This is the free end of a hollow shaft that turns a suction platen through half a turn and back, and air is drawn out through it; the machine is built twenty times a year. Measured outward from the end of the shaft's steel tube, 44.6 mm outside with a 30 mm socket bored 41 mm deep, a 6007 bearing of 35 mm bore sits from 46 to 60 mm, a lip seal for a 25 mm shaft from 62 to 69, and the stationary cap's 30 mm bore narrows at 78, where a fitting with a 15 mm passage follows. The bearing carries about 345 N of weight and 875 N endways in an emergency stop, while the drive's torque enters at the shaft's other end.

Tube, bearing, seal and air passage all share one axis, so the stub is turned from S355 bar, 114 mm long, and zinc plated.

A 30.03 mm spigot, 40 mm long, is shrunk into the 30 mm socket. Only bearing and seal drag try to turn it there, so it has no cross pin. Next comes a 42 mm shoulder, 46 mm long. It backs the bearing's inner ring but stays clear of the outer one. The bearing's seat is 35.01 mm, a light press fit.

The nose is 25 mm in diameter for the seal and ends 74 mm from the tube, 4 mm before the cap narrows. A chamfer 1.5 mm long lets it enter the lip without cutting it.

A 16 mm bore runs right through, slightly wider than the fitting, so the stub isn't the narrowest point. At the spigot's root, bending is 345 N x 53 mm / 2,436 mm³ = 7.5 MPa.

CAD program (CadQuery, mm):

```python
"""Suction stub."""

import cadquery as cq

LEAD_IN = 0.5
SHRINK_FIT = 0.03  # stubs in their tubes
BEARING_6007 = (35, 62, 14)  # bore, outside, width
FLIP_TUBE_X = (-930, 0)
FLIP_SOCKET = (30, 40)
END_BEAM_X = (-965, 35)
END_BEAM_T = 25
SEAL_SIZE = (25, 40, 7)


def turned(*points):
    """Revolves a profile of (diameter, z) points about Z."""
    return (
        cq.Workplane("XZ")
        .polyline([(d / 2, z) for d, z in points])
        .close()
        .revolve(360, (0, 0, 0), (0, 1, 0))
    )


k = 1
end_d = SEAL_SIZE[0]
end_l = 14
bore = 16

bearing_bore, _, bearing_width = BEARING_6007
spigot, deep = FLIP_SOCKET[0] + SHRINK_FIT, FLIP_SOCKET[1]
seat = abs(END_BEAM_X[k] - FLIP_TUBE_X[k]) + END_BEAM_T - bearing_width
face = seat + bearing_width

stub = turned(
    (bore, -deep),
    (spigot - 2, -deep),
    (spigot, 1 - deep),
    (spigot, 0),
    (42, 0),
    (42, seat),
    (bearing_bore + 0.01, seat),
    (bearing_bore + 0.01, face - LEAD_IN),
    (bearing_bore - 1, face),
    (end_d, face),
    (end_d, face + end_l - 1.5),
    (end_d - 1.5, face + end_l),
    (bore, face + end_l),
)

result = stub
```
